A small boat's 60 mm propeller runs close to the surface, near children and stones. It needs a duct that guards it at the sides and behind; the inlet has its own guard. One a year, always in the water.

Datum: the propeller's axis and mid-plane.
- Four arms end in lugs 8 mm wide, at 45° to the vertical. They reach 34 mm from the axis, from 22 to 12 mm ahead, and take radial 2.9 mm tapping screws 17 mm ahead.
- Behind the propeller a cone tapers from 26 mm diameter at 8 mm aft to 9 mm at 26 mm aft.
- A strut, 14 x 32 mm, rises from the pod. At 38 mm above the axis its centre is 58 mm ahead.
- The surface is 80 mm above the axis, and no air may be drawn down, ahead or astern.
- Nothing may reach 40 mm below the axis.
- From behind, no gap may pass 12 mm.

Duct, guard and plate in one piece would need a costly mould, so I print it in nylon powder. It stands with its axis upright, which keeps the bore round.

The bore is 62 mm, 1 mm clear of the blade tips, and stays parallel for 17 mm around them. Ahead it flares to ease the water in. The outside is 74 mm, so the lowest point is 37 mm below the axis.

Across the outlet three rings, of 15.5, 21 and 26.5 mm radius, sit on six spokes that run in to the inner one. The middle ring alone would keep the gaps to the cone and to the bore under 10 mm. That would meet the 12 mm, but it wouldn't keep out a child: a finger 8.6 mm thick would pass between ring and bore, and the blades turn about 10 mm beyond. With all three, every gap is about 4 mm, at some cost in thrust, as rings and spokes fill about a quarter of the outlet.

Over the top lies a flat plate, 64 x 78 mm and 1.8 mm thick. It reaches past both inlet and outlet, so the propeller can't pull air down in either direction, and a notch clears the strut.

Slots open to the front let the duct slide over the lugs from behind, with 0.3 mm of play on each side. There's as much at the lugs' ends: the lugs stop at 34 mm from the axis and the slots at 34.3 mm, since printed parts that both stopped at 34 mm might jam. That leaves 3.2 mm of nylon under the screw heads. Four radial screws hold it there.

The part in build123d (millimetres):

```python
"""Shroud. A Kort nozzle: it flares at the inlet and is parallel round the blade tips.

The origin lies on the propeller's axis, 56 ahead of its mid-plane; z runs aft and y points down.
"""

import math
from build123d import *

UP = (0, 0, 1)
RIGHT = (1, 0, 0)
TAPPING_CLEAR = 3.2
PRINT_PLAY = 0.3
STRUT_T = 14
STRUT_CHORD = 32
STRUT_Y = 6.5
STRUT_RAKE = 13
ARM_ANGLES, LUG_W, LUG_YS, LUG_RS, SHROUD_PAD_R = (45, 135, 225, 315), 8, (34, 44), (26.5, 34), 37.5
SHROUD_Y, SHROUD_L, SHROUD_BORE, SHROUD_D = 34, 40, 62, 74
PLATE_W, PLATE_YS, PLATE_Z, PLATE_T, PLATE_R, PLATE_WEB = 64, (4, 82), 38.5, 1.8, 18, 5  # anti-ventilation plate
SCREEN_T = 1.6
SCREEN_L = 5
OUTLET_RING_RS = (15.5, 21, 26.5)  # gaps of about 4 keep a child's finger from the blades
OUTLET_SPOKES = 6
PROP_Y = 56


def at(point, way=UP, x_way=None):
    """The place whose z points along way."""
    return Location(Plane(origin=point, x_dir=x_way, z_dir=way))


def rake(height, angle):
    return height * math.tan(math.radians(angle))


LUG_Y = sum(LUG_YS) / 2


def screen_ring(radius, z):
    """The section of a streamlined ring across the shroud's outlet."""
    with BuildSketch(Plane.XZ) as section:
        with Locations((radius, z)):
            SlotOverall(SCREEN_L, SCREEN_T, rotation=90)
    return section.sketch


bore, outer, front, back = SHROUD_BORE / 2, SHROUD_D / 2, SHROUD_Y, SHROUD_Y + SHROUD_L
with BuildPart() as shroud:
    with BuildSketch(Plane.XZ):
        with BuildLine():
            Polyline((outer, front + 2), (outer, front + 12), (bore + 2, back), (bore + 0.5, back), (bore, PROP_Y + 9), (bore, PROP_Y - 8))
            flare = TangentArc((bore, PROP_Y - 8), (outer - 3.5, front + 1.2), tangent=(0, -1))
            TangentArc(flare @ 1, (outer, front + 2), tangent=flare % 1)
        make_face()
    revolve()
    for radius in OUTLET_RING_RS:
        revolve(screen_ring(radius, back - SCREEN_L / 2))
    with Locations((0, 0, back - SCREEN_L / 2)):
        with PolarLocations(OUTLET_RING_RS[0], OUTLET_SPOKES, 30):
            Box(bore + 1 - OUTLET_RING_RS[0], SCREEN_T, SCREEN_L - SCREEN_T, align=(Align.MIN, Align.CENTER, Align.CENTER))
    # A plate over inlet and outlet keeps the surface from being drawn down, ahead or astern; its notch takes the strut
    with BuildSketch(Plane.XZ.offset(PLATE_Z)):
        with Locations((0, sum(PLATE_YS) / 2)):
            RectangleRounded(PLATE_W, PLATE_YS[1] - PLATE_YS[0], PLATE_R)
        with Locations((0, STRUT_Y - rake(PLATE_Z, STRUT_RAKE))):
            Ellipse(STRUT_T / 2 + 1, STRUT_CHORD / 2 + 1.5, mode=Mode.SUBTRACT)
    extrude(amount=PLATE_T)
    with BuildSketch(Plane.XZ.offset(bore + 1.5)):
        with Locations((0, (front + back) / 2 + 1)):
            Ellipse(PLATE_WEB / 2, SHROUD_L / 2 - 2)
    extrude(amount=PLATE_Z - bore - 1.5)
    for angle in ARM_ANGLES:
        with Locations(Rot(0, 0, angle) * at((SHROUD_PAD_R, 0, front), UP)):
            Box(SHROUD_PAD_R - bore - 1, LUG_W + 5, 13, align=(Align.MAX, Align.CENTER, Align.MIN))
        with Locations(Rot(0, 0, angle) * at((LUG_RS[1] + PRINT_PLAY, 0, LUG_YS[1] + PRINT_PLAY), UP)):
            Box(bore, LUG_W + 2 * PRINT_PLAY, SHROUD_L, align=(Align.MAX, Align.CENTER, Align.MAX), mode=Mode.SUBTRACT)
        with Locations(Rot(0, 0, angle) * at((SHROUD_PAD_R, 0, LUG_Y), RIGHT)):
            Hole(TAPPING_CLEAR / 2, 4)

result = shroud.part
```
